- A cover that hides and guards the inner end of a wheel drive on a legged chair; 400 a year.
- Datum: the drive's output face and axis, z toward the chair's middle, in mm.
- Inside it sits a metal cap, 115.6 across, ending at z 115. The cap's end face cools the motor driver and needs open air.
- Fixing points: three M3 threaded posts at radius 52, at 30, 150 and 270°, ending at z 114. Each stands in a scallop of the cap, which is open outward and 8.9 mm wide at the cap's end; what rests on the post must fit in there.
- A brake knob with 30 mm wings turns at radius 36, at 200°. Its underside is at z 118.5.
- A cable plug, 30 wide and 11 high, leaves at 0° with its centre at z 95. Its 8 mm wide ear reaches up to z 111.5.
- The leg's plate ends at z 53. The leg's cover leaves a round room 145 across there, 138 at z 117.
- Splashes, kicks and grit; outdoors.

The cap must breathe, so this is a ring-shaped cup, not a closed lid: a 92 mm opening in the end leaves most of the cap's face in free air. The end stands at z 117.5, 1 mm under the knob, whose wings pass over the edge of the opening.

At 400 a year a mould pays. PC-ABS takes kicks, but sunlight makes a plain grade brittle, so it must be a UV-stabilised one. The wall is 2.2 mm throughout. The cup is 138 mm across at its open edge, starts 0.5 mm clear of the leg's plate, and narrows by 1° a side so that it leaves the tool. The outer edge is rounded to 12 mm.

Three short pads rest on the posts, with 1.2 mm radii at their roots. The plug's opening lies across the draw, so the mould needs one slide. I shape that opening with room for the ear too, so that the drum can be fitted first and the plug pushed in and screwed afterwards.

CAD program (FreeCAD, mm):

```python
"""Wheel drum."""

import math

import FreeCAD as App
import Part
from FreeCAD import Vector

CLEAR = {3: 3.4, 4: 4.5, 5: 5.5, 6: 6.6, 8: 9.0}
DRAFT, BOSS_DRAFT = 0.6, 1  # degrees, in mouldings
DIE_DRAFT = 1.5
CORE_DRAFT = 3.5
SEAT_T = 10
BACK_Z = 43
POST_R = 52
POST_ANGLES = (30, 150, 270)
BOARD_Z = 100
BOARD_T = 1.6
PORT = (30, 11)
PORT_Z = 95
PORT_X = 52
PLUG_EAR_W = 8
PLUG_SCREW_Z = 107.5
DRUM_D, DRUM_END, DRUM_WALL, DRUM_OPENING = 138, 117.5, 2.2, 92
DRUM_POST = 10  # stand-offs that shut a wheel drive's cap, and later carry the drum
BOSS_ROOT_R = 1.2


def polar(r, angles):
    return [(r * math.cos(math.radians(a)), r * math.sin(math.radians(a))) for a in angles]


POST_HOLES = polar(POST_R, POST_ANGLES)


def drafted(d, height, draft=DRAFT):
    """What a diameter has shrunk to over a height."""
    return d - 2 * height * math.tan(math.radians(draft))


def widening(d, height, points, z, draft=BOSS_DRAFT):
    """Bosses or cored holes that grow upward from the points at height z."""
    return [Part.makeCone(d / 2, drafted(d, -height, draft) / 2, height, Vector(x, y, z)) for x, y in points]


BOARD_TOP = BOARD_Z + BOARD_T
CAP_SEAT_Z = BOARD_TOP + 2.4


def edges_at(shape, z):
    """The edges centred at height z."""
    return [e for e in shape.Edges if abs(e.CenterOfMass.z - z) < 0.01]


def cup(d, skirt_z, top, edge_r, draft=DRAFT):
    cone = Part.makeCone(d / 2, drafted(d, top - skirt_z, draft) / 2, top - skirt_z, Vector(0, 0, skirt_z))
    return cone.makeFillet(edge_r, edges_at(cone, top))


def rounded_rectangle(x, width, z1, z2, r):
    """A wire across the x axis, centred on y = 0."""
    w = width / 2
    k = r * (1 - math.sqrt(0.5))

    def line(y1, za, y2, zb):
        return Part.LineSegment(Vector(x, y1, za), Vector(x, y2, zb)).toShape()

    def arc(*points):
        return Part.Arc(*[Vector(x, y, z) for y, z in points]).toShape()

    return Part.Wire([
        line(-w + r, z1, w - r, z1),
        arc((w - r, z1), (w - k, z1 + k), (w, z1 + r)),
        line(w, z1 + r, w, z2 - r),
        arc((w, z2 - r), (w - k, z2 - k), (w - r, z2)),
        line(w - r, z2, -w + r, z2),
        arc((-w + r, z2), (-w + k, z2 - k), (-w, z2 - r)),
        line(-w, z2 - r, -w, z1 + r),
        arc((-w, z1 + r), (-w + k, z1 + k), (-w + r, z1)),
    ])


def passage(reach, width, z1, z2, r):
    """A rounded rectangle that widens outward from PORT_X."""
    grow = reach * math.tan(math.radians(DIE_DRAFT))
    inner = rounded_rectangle(PORT_X, width, z1, z2, r)
    outer = rounded_rectangle(PORT_X + reach, width + 2 * grow, z1 - grow, z2 + grow, r + grow)
    return Part.makeLoft([inner, outer], True, True)


def port(reach, ear=False):
    """The way for the cable's plug, from the inside of the cap outward; with ear, for its ear too."""
    width, height = PORT
    way = passage(reach, width, PORT_Z - height / 2, PORT_Z + height / 2, 2)
    if ear:
        way = way.fuse(passage(reach, PLUG_EAR_W + 2, PORT_Z, PLUG_SCREW_Z + PLUG_EAR_W / 2 + 0.5, 2))
    return way


DRUM_Z, DRUM_SEAT_Z, DRUM_EDGE_R = BACK_Z + SEAT_T + 0.5, CAP_SEAT_Z + DRUM_POST, 12


def make_wheel_drum():
    """Stands on three stand-offs in the scallops of a cap, and leaves the cap's end in the open air."""
    ceiling = DRUM_END - DRUM_WALL
    room = cup(DRUM_D - 2 * DRUM_WALL, DRUM_Z, ceiling, DRUM_EDGE_R - DRUM_WALL, BOSS_DRAFT)
    room = room.cut(widening(7, DRUM_END - DRUM_SEAT_Z, POST_HOLES, DRUM_SEAT_Z, CORE_DRAFT))
    # the roots of the posts are the only small circles in the ceiling
    roots = [e for e in edges_at(room, ceiling) if e.Length < 10 * math.pi]
    room = room.makeFillet(BOSS_ROOT_R, roots)

    part = cup(DRUM_D, DRUM_Z, DRUM_END, DRUM_EDGE_R, BOSS_DRAFT)
    part = part.cut(room)
    part = part.cut(widening(CLEAR[3], DRUM_END - DRUM_SEAT_Z, POST_HOLES, DRUM_SEAT_Z, DRAFT))
    part = part.cut(widening(DRUM_OPENING, DRUM_WALL, [(0, 0)], ceiling))
    part = part.cut(port(20, ear=True))
    return part.removeSplitter()


result = make_wheel_drum()
Part.show(result)
```
